This plate alone joins a robot's elbow drive to its forearm.

- Datum: the elbow axis; x to the rear, z up, with the forearm hanging.
- Elbow drive: output flange 30 mm across, with a 10 mm spigot 2 mm high and four M4 threads on a 21 mm circle.
- Forearm block: flat side face, flush with the flange's face, from x -16 to 36, z -66 to -82. M4 threads at x -11.5 and 31.5, z -77.5; 4 mm dowels, 16 mm long, at the same x, z -70.5.
- A gear cover is screwed to the plate's outside with M3 at x 2 and 14, z -74.
- The upper arm's plate lies in the same plane and ends 27 mm above the axis. Its front edge lies at x -16, and its lower front corner is cut off from x -6, z 27 to x -16, z 41. The elbow bends forward by 0 to 120 degrees.
- Peak loads: 14 N m about the elbow axis, 12 N m bending the plate out of its plane.
- Quantity: 20 a year.

Out-of-plane bending sets the thickness, since no second plate helps at the elbow. The part is milled from aluminium 6061-T6, 8 mm thick. Its weakest section crosses the two lower flange screws, 7.4 mm below the axis, where 32.6 of 41.6 mm remain: 12,000 / (32.6 x 8² / 6) = 35 MPa. A 16 mm hole, 48 mm below the axis, leaves 36 of 52 mm, and 31 MPa.

Round the elbow the plate is a disc of 22 mm radius. It covers the 30 mm flange and turns 5 mm clear of the upper arm's plate. At 120 degrees the straight front edge, 16 mm from the axis, still clears that plate's cut corner by over 4 mm: 27 sin 120° + 6 cos 120° - 16 = 4.4 mm. A bore fits the spigot, so the four screws do not have to centre the joint.

At the forearm, two dowels carry the elbow's torque. They stand 43 mm apart and take 14 / 0.043 = 326 N each, while the M4 screws clamp. Half of each 16 mm dowel sits in the plate.

Below the disc the plate widens to the block's full 52 mm, with its rear edge on a slant. Two M3 threads take the gear cover.

The model, in FreeCAD:

```python
"""Elbow outer. Drawn flat, with x to the rear and the brief's z along y; the elbow axis stands at x = -10."""

import FreeCAD as App
import Part
from FreeCAD import Vector
from math import cos, hypot, radians, sin

FAR = 600  # a cutter of this length passes through anything
CLEAR = {1.6: 1.8, 2: 2.4, 2.5: 2.9, 3: 3.4, 4: 4.5, 5: 5.5, 6: 6.6, 8: 9}
SLIP = 0.02
CORNER = 3.5  # inside radius, wide enough for a 6 mm cutter
REDUCER_FLANGE_CIRCLE, REDUCER_FLANGE_SCREW, REDUCER_FLANGE_COUNT = 21, 4, 4
SPIGOT = 10
PIN = 4
BLOCK_HALF = 26
BLOCK_SCREW_X, BLOCK_SCREW_Z, BLOCK_PIN_Z = 21.5, -4.5, -11.5  # in each side face, two screws and two dowels
GEAR_GUARD_SCREWS = ((-8, -8), (4, -8))
ELBOW_FORWARD = 10
ELBOW_HUB_R = 22
LINK_PLATE = 8  # above and below the elbow, where one plate alone carries the forearm
FOREARM_TWIST_AT = 82
Z = Vector(0, 0, 1)


def sind(angle):
    return sin(radians(angle))


def cosd(angle):
    return cos(radians(angle))


def ring_of(circle, count, start=0.0):
    return [(circle / 2 * cosd(start + 360 * k / count), circle / 2 * sind(start + 360 * k / count)) for k in range(count)]


def both_sides(point):
    return [(side * point[0], point[1]) for side in (1, -1)]


def drill(shape, points, d):
    """Holes at the points, right through along z."""
    return shape.cut([Part.makeCylinder(d / 2, 2 * FAR, Vector(px, py, -FAR)) for px, py in points])


def outline(points, radius, disc, thickness, blend_r=CORNER):
    """A plate with rounded corners, joined to a disc (x, y, r); inside corners take the cutter's radius."""
    x, y, r = disc
    low = -thickness / 2
    corners = [Vector(px, py, low) for px, py in points]
    plate = Part.Face(Part.makePolygon(corners + corners[:1])).extrude(Z * thickness)
    hub = Part.makeCylinder(r, thickness, Vector(x, y, low))
    hub.rotate(Vector(x, y, 0), Z, -90)  # the seam lies inside the plate
    plate = plate.fuse(hub).removeSplitter()

    def from_hub(edge):
        return hypot(edge.CenterOfMass.x - x, edge.CenterOfMass.y - y)

    upright = [e for e in plate.Edges if e.BoundBox.ZLength > thickness / 2]
    plate = plate.makeFillet(radius, [e for e in upright if from_hub(e) > r + 1])
    upright = [e for e in plate.Edges if e.BoundBox.ZLength > thickness / 2]
    return plate.makeFillet(blend_r, [e for e in upright if abs(from_hub(e) - r) < 1e-3])


def flange_screws():
    return ring_of(REDUCER_FLANGE_CIRCLE, REDUCER_FLANGE_COUNT, 180 / REDUCER_FLANGE_COUNT)


def moved(points, to):
    return [(to[0] + x, to[1] + y) for x, y in points]


def block_side(z):
    """The two places at a height in a twist block's side face."""
    return both_sides((BLOCK_SCREW_X, z))


def on_forearm(points):
    return [(y, -FOREARM_TWIST_AT - z) for y, z in points]


def block_holes(shape, on_plate):
    """Holes in an arm's plate for its twist block and its gear guard; the dowels carry the arm's moment."""
    shape = drill(shape, on_plate(block_side(BLOCK_SCREW_Z)), CLEAR[4])
    shape = drill(shape, on_plate(block_side(BLOCK_PIN_Z)), PIN + SLIP)
    return drill(shape, on_plate(GEAR_GUARD_SCREWS), 3)


y = -ELBOW_FORWARD
part = outline([(-BLOCK_HALF, 0), (-BLOCK_HALF, -FOREARM_TWIST_AT), (BLOCK_HALF, -FOREARM_TWIST_AT), (BLOCK_HALF, -34), (y + 16, 0)], 2, (y, 0, ELBOW_HUB_R), LINK_PLATE)
part = drill(part, [(y, 0)], SPIGOT + SLIP)
part = drill(part, moved(flange_screws(), (y, 0)), CLEAR[REDUCER_FLANGE_SCREW])
part = block_holes(part, on_forearm)
part = drill(part, [(0, -48)], 16)

result = part
Part.show(result)
```
